Design the metal piece that takes current from a clamped control wire to a socket on a circuit board. It sits in a plastic plug, which is pulled out and refitted with its wires when a motor starter is changed. Heights start at the upper face of the plug's floor, depths at the middle of the slot in it.

- Pocket above the floor: 8.2 mm high, 3.8 mm wide, back wall 0.5 mm behind the middle at the floor and 0.43 mm at the top. The floor is fitted last.
- Slot: 3 x 1 mm, through the 1.5 mm floor.
- Wire: comes down past an edge in the ceiling, 0.46 mm in front of the middle, and must not catch. A spring presses it on the piece about 4 mm up, with an estimated 19 N.
- Socket: for a 2.8 x 0.8 mm tab to DIN 46244, rated 6 A, open from 3.2 to 9.9 mm below the datum.
- A coding key reaches 9.5 mm down and must touch first.
- Plugging and unplugging must not shift the piece.
- 240,000 a year, in air up to 40 °C.

Clamp and socket lie in one line, so a flat piece without bends will do. It is blanked from 0.8 mm brass in one stroke, which suits 240,000 a year. Brass conducts well enough: 6 A through 2.8 x 0.8 mm is 2.7 A/mm². Tin keeps both contact faces from tarnishing.

The tab is 2.8 mm wide and reaches 9 mm below the floor's upper face. That puts 5.8 mm of it in the socket and leaves it 0.5 mm shorter than the coding key. Its end corners have 0.8 mm radii to lead it in.

Above the floor the blade widens to 3.6 mm. These shoulders cannot pass the 3 mm slot, so they take the pull of unplugging. The head is 8.1 mm high in a pocket of 8.2 mm, so the ceiling takes the push of plugging in, with 0.1 mm of play.

The pocket's wall backs the head against the spring. The front face lies 0.06 mm behind the edge of the wire entry. The slot's play lets an unplugged blade lean forward while nothing presses on it. 0.2 mm over the 1.5 mm floor becomes 1.1 mm over the head's 8.1 mm, so in a plain pocket its top can stand about 1 mm in front of the edge and catch the wire. The pocket in the brief is plain, and until it has ribs the blade misses that need in a loose plug. The designer of the plug's body is therefore asked for a rib on each side wall of the pocket, 0.6 mm wide, 1 mm from front to back and reaching 2 mm down from the ceiling, with its rear face in line with the edge. A 0.3 mm bevel at the lower end of that face lets the head in, as 0.89 mm stays behind the ribs for the 0.8 mm brass. The 3.6 mm head reaches 0.5 mm behind each rib. The ribs stop the head there and leave 2.6 mm between them for the wire. Wiring a loose plug is then to be tested. The model below holds only the blade; the ribs belong to the plug's body.

The part in FreeCAD (millimetres):

```python
"""Contact blade.

z = 0 lies 16 mm above the upper face of the plug's floor. x = 0 is the blade's front face,
0.4 mm in front of the slot's middle, and x runs to the back.
"""

import FreeCAD as App
import Part
from FreeCAD import Vector

PLUG_DEPTH = 16
THROAT = 7.8
BLADE_T = 0.8
BLADE_W = 2.8
BLADE_HEAD = 3.6
BLADE_TIP = 25


def prism(corners, limits):
    """An outline of corners (y, z, radius), extruded between two offsets along x."""
    points = [Vector(limits[0], y, z) for y, z, radius in corners]
    outline = Part.makePolygon(points + points[:1])
    solid = Part.Face(outline).extrude(Vector(limits[1] - limits[0], 0, 0))
    for y, z, radius in corners:
        middle = Vector((limits[0] + limits[1]) / 2, y, z)
        edges = [e for e in solid.Edges if e.CenterOfMass.distanceToPoint(middle) < 1e-4]
        solid = solid.makeFillet(radius, edges)
    return solid


def blade_outline():
    half = [(BLADE_W / 2, -BLADE_TIP, 0.8), (BLADE_W / 2, -PLUG_DEPTH, 0.1), (BLADE_HEAD / 2, -PLUG_DEPTH, 0.1), (BLADE_HEAD / 2, -THROAT - 0.1, 0.4)]
    return half + [(-x, y, r) for x, y, r in half[::-1]]


blade = prism(blade_outline(), (0, BLADE_T))

result = blade
Part.show(result)
```
